- Hollow shaft of a robot joint's motor: 10 Nm peak, 3,030 rpm.
- Datum: rear face of the front bearing; plus is rearward.
- Sealed bearings 6806-2RS, 30×42×7, at −7 to 0 and at 58.4 to 65.4. The front one locates the shaft.
- In front: a 12.5 mm spacer, then the gear's wave generator, bored Ø29, from −34.8 to −19.5. It is pressed on with retaining compound, and pulls with up to 340 N.
- Rotor, bored Ø37, 37.5 long, bonded on and ending at 45.
- Brake pack from 47: two Ø45 discs that must turn with the shaft, friction rings and a star between them, and a spring, 7.1 mm in all. Behind it a 3 mm nut sets the spring and needs 1.3 mm of travel to the rear.
- An encoder hub, bored Ø26, is pressed on behind the rear bearing. A bearing inside it starts at 68.9.
- A Ø20 tube passes through and turns separately.
- Two per arm, 3,000 a year.

The Ø20 tube sets the bore: Ø23 leaves 1.5 mm a side. The thinnest part that carries torque is the wave generator's seat, Ø29 over Ø23, and 10 Nm gives only 3.5 MPa there. Strength doesn't choose the steel, so I take stainless 303, which turns easily and needs no coating.

The diameters step up from both ends so that each piece slides on from its own side. The wave generator's seat is also knurled, which the model doesn't show, and the retaining compound fills the knurl. The rotor's seat is Ø37, which is too high for the front bearing's shoulder: the bearing's inner ring is only about Ø33.8 outside, so a Ø37 shoulder would reach 1.6 mm a side over the standing seal and could rub it. The first 1 mm behind the bearing is therefore turned down to Ø33.5; the rotor starts only at 7.5 and loses nothing. A flange, Ø45 and 2 mm thick, stops the rotor on one side and backs the first brake disc on the other.

Behind the flange the shaft is Ø32, with two flats 30.2 mm apart that drive the discs. The rear of this length has a fine thread, M32×0.75, for the nut. The rear bearing's seat is Ø30, so the discs and nut pass over it. The shaft ends at 68.6, just short of the bearing in the hub.

The model, in OpenSCAD:

```openscad
// Motor shaft L. Z points rearward, and the brief's datum, the rear face of the front bearing, lies at z = 54.5.

$fn = 96;

z_spline = 15;
z_race = 29;
z_stator = 56;
z_brake = 102;
rotor_seat = 18.5;
shaft = 15;
shaft_bore = 11.5;
shaft_end = 13;
brake_seat = 16;
disc = 22.5;

LEAD_IN = 0.5;
SLIP = 0.03;  // a side, on pilots and bonded seats
TIGHT = 0.01;  // a side, on press fits
BEARING_WIDTH = 7;
BEARING_LIP = 1.5;
RING_SHOULDER = 1.75;  // behind the front bearing: lower than its inner ring, so that it clears the standing seal
SHOULDER_LENGTH = 1;
PRELOAD_SPRING = 1;
PLATE_LIP = 1;
SPLINE_SPIGOT = 3;
WAVE_HUB = 3;
DISC = 1;
LINING = 1;
STAR = 1.5;
WAVE_SPRING = 1.6;
NUT = 3;
NUT_ROOM = 1.3;
FLAT_DEPTH = 0.9;

// what follows from the sizes above
hub_seat = shaft - 0.5;
flat = brake_seat - FLAT_DEPTH;
z_wave = z_spline + SPLINE_SPIGOT;
z_wave_hub = z_race + SPLINE_SPIGOT + WAVE_HUB;
z_front_bearing = z_stator - BEARING_LIP - BEARING_WIDTH;
z_collar = z_brake - 0.5;
z_star = z_collar + DISC + LINING;
z_spring = z_star + STAR + LINING + DISC;
z_nut = z_spring + WAVE_SPRING;
z_bearing = z_nut + NUT + NUT_ROOM;
z_hub = z_bearing + BEARING_WIDTH;
z_plate = z_hub + PRELOAD_SPRING + PLATE_LIP;
z_tube_bearing = z_plate + 1.5;

journal = shaft + TIGHT / 2;
front = z_wave + 2;
collar = z_collar - 2;
rear = z_tube_bearing - 0.3;
pressed = hub_seat + TIGHT;
rotor = rotor_seat - SLIP;
end = shaft_end + 1.5 * TIGHT;
step = z_wave_hub + 0.3;
shoulder = z_front_bearing + BEARING_WIDTH;

eps = 0.01;

function xy(p) = [p[0], p[1]];

function toward(a, b, distance) = a + (b - a) * distance / norm(b - a);

// A turned outline with its chamfers drawn. Points are [r, z] or [r, z, chamfer].
function corners(profile) =
    let (n = len(profile))
    [for (k = [0 : n - 1])
        let (p = profile[k], before = profile[(k + n - 1) % n], after = profile[(k + 1) % n])
        each (len(p) > 2
            ? [toward(xy(p), xy(before), p[2]), toward(xy(p), xy(after), p[2])]
            : [p])];

motor_shaft_profile = [
    [shaft_bore, front, 0.3],
    [pressed, front, 0.4],
    [pressed, step],
    [journal, step + 1],
    [journal, shoulder],
    [shaft + RING_SHOULDER, shoulder, 0.2],
    [shaft + RING_SHOULDER, shoulder + SHOULDER_LENGTH],
    [rotor, shoulder + SHOULDER_LENGTH, 0.4],
    [rotor, collar],
    [disc, collar, 0.3],
    [disc, z_collar, 0.3],
    [brake_seat, z_collar],
    [brake_seat, z_bearing, LEAD_IN],
    [journal, z_bearing],
    [journal, z_hub],
    [end, z_hub],
    [end, rear, 0.3],
    [shaft_bore, rear, 0.3]
];

module brake_flats() {
    for (angle = [0, 180])
        rotate([0, 0, angle])
            translate([flat, -brake_seat / 2, z_collar])
                cube([2 * FLAT_DEPTH, brake_seat, z_bearing - z_collar + eps]);
}

difference() {
    rotate_extrude()
        polygon(corners(motor_shaft_profile));
    brake_flats();
}
```
